- Four equal weights balance cameras about the tilting bar that carries them.
- Cameras and seats: 38.5 kg mm above the bar. The two hangers already give back 6.9 kg mm.
- Fore and aft: the cameras weigh 0.8 kg mm behind the bar, the two hangers 1.7 kg mm ahead of it.
- Each hanger is a plate with one weight on either face, centred 48 mm below the bar and 15 mm ahead of it. Two M4 threads, 44 mm apart, hold each weight.
- Room: 15 mm from the hanger's face to the screw head of a turning gear on the inner side.
- Motion: tilts 90° in all, slowly.
- Indoor air; handled by students. Eight a year.

The four weights must supply 38.5 − 6.9 = 31.6 kg mm at a 48 mm lever, about 165 g each. In steel that is 21 cm³. Aluminium would need three times the volume and would not fit beside the gear.

A plate of 75 × 28 × 10 mm weighs 161 g after its holes, within about 2% of the need. At 10 mm it leaves 5 mm of the room free.

This balances the cameras' height. It does not yet balance the head fore and aft. As drawn, both hangers face forward, and the weights add 4 × 0.161 × 15 = 9.7 kg mm ahead of the bar. With the hangers' 1.7 and less the cameras' 0.8, the head is 10.6 kg mm nose-heavy, about 0.10 N m, and stays so until one hanger is turned. The hangers' designer is therefore asked to have the left one, away from the gear, fitted turned round, front to back, so that its weights lie 15 mm behind the bar. The two sides then cancel, which leaves the cameras' 0.8 kg mm. The same weight fits both hangers.

It is laser-cut from mild steel plate, the cheapest dense stock, with 2 mm corners for the hands. Two countersunk M4 holes keep the screw heads flush and away from the gear. Zinc plating stops rust from handling.

The model, in CadQuery:

```python
"""Counterweight."""

import cadquery as cq

WEIGHT = (75, 28, 10)
WEIGHT_SCREW = 22
CLEAR = {2: 2.4, 2.5: 2.9, 3: 3.4, 4: 4.5, 5: 5.5}
SUNK = 2.24  # ISO 10642 head over its thread

WEIGHT_SCREWS = [(-WEIGHT_SCREW, 0), (WEIGHT_SCREW, 0)]

weight = (
    cq.Workplane("XY")
    .box(*WEIGHT, centered=(True, True, False))
    .edges("|Z")
    .fillet(2)
    .faces(">Z")
    .workplane(origin=(0, 0, WEIGHT[2]))
    .pushPoints(WEIGHT_SCREWS)
    .cskHole(CLEAR[4], SUNK * 4, 90)
)

result = weight
```
